A training robot's table top is a 1,790 x 1,220 mm aluminium plate with 4 mm corners, and it needs a wearing face that stands dropped tools and daily wiping; 100 are needed a year. With the origin at mid-length, 805 mm behind the front edge, the plate has M5 threads at x ±172, ±516 and ±860 for y -771 and 381, and at x ±860 for y -387 and -3; M8 at (±786, ±80); M6 at x ±292 and ±438 for y -589 and -487, and at x ±134.5 for y -285 and -181; and M4 at (-629, -777) and (-581, -729). Six more M8 threads, at x 0 and ±820 for y -730 and 340, take the cabinet's bolts from below and stay covered. Everything bolted on top of the plate clamps through this face, and cables rise through a 50 mm hole at (0, 150) and a 30 mm hole at (-605, -753).

The plate supports this face everywhere, so it needs hardness and not stiffness. Stainless 304 sheet, 1 mm thick, does that for 1.79 × 1.22 × 0.001 × 7,900 ≈ 17 kg; 2 mm would double the mass for no more support.

It stays flat, so laser cutting gives the outline and every hole in one job. The outline follows the plate, with the same 4 mm corners.

Each screw hole is 1.5 mm larger than its thread: 9.5, 7.5, 6.5 and 5.5 mm. The long sheet can then shift by 0.75 mm over the tapped plate and still let every screw in. An M5 button head, 9.5 mm across, still covers its 6.5 mm hole. The two cable holes match the plate's at 50 and 30 mm.

Laser cutting leaves the edges sharp, and the shift can bring them 0.75 mm past the plate's, both at the rim, where hands wipe, and in the cable holes. So every edge, holes included, is deburred and broken by about 0.2 mm on both faces after cutting. The model keeps the edges square, as the laser cuts them, and a comment in it calls for the break.

The model, in build123d:

```python
"""Table skin."""

import math
from types import SimpleNamespace as Sizes
from build123d import *

LEFT, RIGHT = -1, 1
PX = (1, 0, 0)
PY = (0, 1, 0)
UP = (0, 0, 1)
TABLE = Sizes(half_l=895, y=(-805, 415), t=15, skin=1, play=1.5, screws_x=range(-860, 861, 344), screws_y=range(-771, 382, 384))
TABLE_WAYS = Sizes(controller=(0, 150), controller_d=50, stop_d=30, cabinet_x=(-820, 0, 820), cabinet_y=(-730, 340))
STRIP = Sizes(l=1600, w=220, t=25, bolt_x=786, bolt_y=80)
POST = Sizes(w=60, d=80, h=220, slots=(-15, 15))
WIDE_ANGLE = Sizes(w=58, leg=30, t=5, rib=3, hole=18, m=6, screw=14, slots=POST.slots)
SMALL_ANGLE = Sizes(w=28, leg=22, t=4, rib=3, hole=14.5, m=5, screw=12, slots=(0,))
STAND = Sizes(base_t=20, top_t=15, bolt_in=13)
OUTER_STAND = Sizes(x=365, y=-538, base=(172, 128), top=(95, 110), nests_x=(-29, 29), nests_y=(-33, 33),
                    column=Sizes(w=30, d=30, h=80, slots=SMALL_ANGLE.slots), angle=SMALL_ANGLE)
MIDDLE_STAND = Sizes(x=0, y=-233, base=(295, 130), top=(226, 106), nests_x=(-90, -30, 30, 90), nests_y=(-33, 33),
                     column=Sizes(w=60, d=60, h=80, slots=WIDE_ANGLE.slots), angle=WIDE_ANGLE)
STOP = Sizes(x=-605, y=-753, w=68, h=64, wall=3, collar=30, stem=22, head=40, travel=4, bolt=24)
HANGS = (Align.CENTER, Align.CENTER, Align.MAX)


def on(way, spots):
    """Places at the spots, each with its z pointing that way."""
    return [Location(Plane(spot, z_dir=way)) for spot in spots]


def grid(xs, ys, zs):
    return [(x, y, z) for x in xs for y in ys for z in zs]


def both(v):
    return (-v, v)


def level(spots, z):
    return [(x, y, z) for x, y in spots]


def corners(a0, a1, b0, b1):
    return [(a0, b0), (a1, b0), (a1, b1), (a0, b1)]


def prism(axis, span, outline, voids=(), rounds=(), mode=Mode.ADD, draft=0):
    """An outline extruded along x (drawn in y, z), y (x, z) or z (x, y). rounds: (radius, corners) to fillet."""
    plane, way = {"x": (Plane.YZ.offset(span[0]), PX), "y": (Plane.XZ.offset(-span[0]), PY), "z": (Plane.XY.offset(span[0]), UP)}[axis]
    with BuildSketch(plane) as sketch:
        Polygon(*anticlockwise(outline), align=None)
        for void in voids:
            Polygon(*anticlockwise(void), align=None, mode=Mode.SUBTRACT)
        for radius, spots in rounds:
            fillet([v for v in sketch.vertices() if any(math.dist((v.X, v.Y), p) < 0.01 for p in spots)], radius)
    extrude(sketch.sketch, span[1] - span[0], dir=way, taper=draft, mode=mode)


def anticlockwise(points):
    return points if sum(a[0] * b[1] - a[1] * b[0] for a, b in zip(points, [*points[1:], points[0]])) > 0 else points[::-1]


def pad(axis, span, box, radius, mode=Mode.ADD, draft=0):
    """A rectangle with round corners, extruded."""
    prism(axis, span, corners(*box), rounds=[(radius, corners(*box))], mode=mode, draft=draft)


def drill(way, spots, d, depth):
    with Locations(*on(way, spots)):
        Cylinder(d / 2, depth, align=HANGS, mode=Mode.SUBTRACT)


TABLE_SCREWS = [(x, y) for x in TABLE.screws_x for y in TABLE.screws_y if abs(x) == TABLE.screws_x[-1] or y in (TABLE.screws_y[0], TABLE.screws_y[-1])]
STRIP_BOLTS = grid(both(STRIP.bolt_x), both(STRIP.bolt_y), [STRIP.t])
STOP_BOLTS = [(k * STOP.bolt, k * STOP.bolt, STOP.wall) for k in (-1, 1)]


def table_threads():
    """By thread size: for the strip, the stands, the skin and the stop button."""
    stands = ((LEFT, OUTER_STAND), (RIGHT, OUTER_STAND), (RIGHT, MIDDLE_STAND))
    return {8: [(x, y) for x, y, _ in STRIP_BOLTS], 6: [(hand * s.x + x, s.y + y) for hand, s in stands for x, y, _ in stand_bolts(s)],
            5: TABLE_SCREWS, 4: [(STOP.x + x, STOP.y + y) for x, y, _ in STOP_BOLTS]}


def table_layer(top, t, tapped):
    pad("z", (top - t, top), (*both(TABLE.half_l), *TABLE.y), 4)
    drill(UP, [(*TABLE_WAYS.controller, top)], TABLE_WAYS.controller_d, t)
    drill(UP, [(STOP.x, STOP.y, top)], TABLE_WAYS.stop_d, t)
    for m, spots in table_threads().items():
        drill(UP, level(spots, top), m if tapped else m + TABLE.play, t)


def stand_bolts(s):
    return grid(both(s.base[0] / 2 - STAND.bolt_in), both(s.base[1] / 2 - STAND.bolt_in), [STAND.base_t])


with BuildPart() as p:
    # After laser cutting, every edge is deburred and broken by about 0.2 mm on both faces, holes included
    table_layer(0, TABLE.skin, tapped=False)

result = p.part
```
